Beside a drone's canopy stands a slanted mast with the compass on top. We need its foot.

- Datum: underside of the hull's 2 mm deck, at the aircraft's centre; x right, y back, z up.
- Two M3 screws come down through the deck at (122, 44) and (122, 56) mm.
- The mast is an aluminium tube, 7 mm outside. Its axis lies at y = 56 mm, passes x = 144.8, z = -4.7 mm, and leans 27° outward. Its lower end is 2 mm below that point, along the axis.
- The tube has a 2.05 mm cross hole along y, 5.5 mm above its lower end.
- The compass must not turn about the mast, even after knocks.
- The canopy's skirt starts at z = 0.5 mm; its outer face is at x = 134 mm.
- Outdoors; the mast carries under 100 g. 100 a year.

The deck stops short of the mast, so the foot has to reach out under the canopy's skirt and then turn up along the tube. A block milled from aluminium 6061 does both in one piece. The whole side profile is cut in one plane and is 24 mm wide, so only the screw holes and the leaning bore need other settings.

The arm under the deck is 9.5 mm thick. Both M3 threads run through it, 12 mm apart, so the foot can't swivel. Outside the skirt the block rises round the tube, with a 6.5 mm radius in the inner corner.

The bore is 7.1 mm wide and 10 mm deep, a close fit with room for a film of epoxy. Glue alone would leave the heading to the assembler's eye. A 2.05 mm hole, drilled 12 mm deep from the rear face, meets the tube's cross hole and takes a 2 mm pin, which sets the heading and holds it. The pin is a loose fit, so it is glued in with the same epoxy.

The model, in FreeCAD:

```python
"""Mast base, in the aircraft's frame: the deck's underside, z = 0 in the brief, is at z = 437 here."""

import math
import FreeCAD as App
import Part
from FreeCAD import Vector

ARM_Z = 458
PLATE_T, PLATE_GAP = 2, 38
LOWER_TOP = ARM_Z - PLATE_GAP / 2
LOWER_Z = LOWER_TOP - PLATE_T
MAST_FOOT = (143.5, 433)
MAST_ANGLE = 27
MAST_D = 7
MAST_SUNK = 2
MAST_AT = (1.5, 56)  # across the lean, y
MAST_BASE_Y, MAST_BASE_X, MAST_BASE_T, MAST_BLOCK = (38, 62), 116, 9.5, 8
MAST_SCREWS, MAST_BLEND = [(122, 44), (122, 56)], 6.5
MAST_PIN_HOLE = 2.05
MAST_PIN_LS = (12, 10)
MAST_PINS = (5.5, 99)


def bore(d, depth, origin, way):
    return Part.makeCylinder(d / 2, depth, origin, way)


def near(edges, *points):
    return [min(edges, key=lambda e: math.dist((e.CenterOfMass.x, e.CenterOfMass.z), p)) for p in points]


MAST_LEAN = App.Placement(Vector(MAST_FOOT[0], 0, MAST_FOOT[1]), App.Rotation(Vector(0, 1, 0), MAST_ANGLE))


def mast_base_block():
    bottom = LOWER_Z - MAST_BASE_T
    drop = MAST_BLOCK / math.cos(math.radians(MAST_ANGLE))
    lean = math.tan(math.radians(MAST_ANGLE))
    crook = (MAST_FOOT[0] - drop + (LOWER_Z - MAST_FOOT[1]) * lean, LOWER_Z)
    heel = (MAST_FOOT[0] + drop + (bottom - MAST_FOOT[1]) * lean, bottom)
    top = [(p.x, p.z) for p in [MAST_LEAN.multVec(Vector(s * MAST_BLOCK, 0, MAST_BLOCK)) for s in (1, -1)]]
    outline = [(MAST_BASE_X, LOWER_Z), (MAST_BASE_X, bottom), heel, *top, crook]
    points = [Vector(x, MAST_BASE_Y[0], z) for x, z in outline]
    face = Part.Face(Part.makePolygon(points + points[:1]))
    block = face.extrude(Vector(0, MAST_BASE_Y[1] - MAST_BASE_Y[0], 0))
    block = block.makeFillet(MAST_BLEND, near(block.Edges, crook))
    return block.makeFillet(3, near(block.Edges, heel, (MAST_BASE_X, bottom)))


holes = [bore(3, MAST_BASE_T, Vector(x, y, LOWER_Z), Vector(0, 0, -1)) for x, y in MAST_SCREWS]
holes.append(bore(
    MAST_D + 0.1,
    MAST_BLOCK + MAST_SUNK,
    MAST_LEAN.multVec(Vector(*MAST_AT, MAST_BLOCK)),
    MAST_LEAN.Rotation.multVec(Vector(0, 0, -1)),
))
holes.append(bore(
    MAST_PIN_HOLE,
    MAST_PIN_LS[0],
    MAST_LEAN.multVec(Vector(MAST_AT[0], MAST_BASE_Y[1], MAST_PINS[0] - MAST_SUNK)),
    Vector(0, -1, 0),
))

part = mast_base_block()
for hole in holes:
    part = part.cut(hole)

result = part.removeSplitter()
Part.show(result)
```
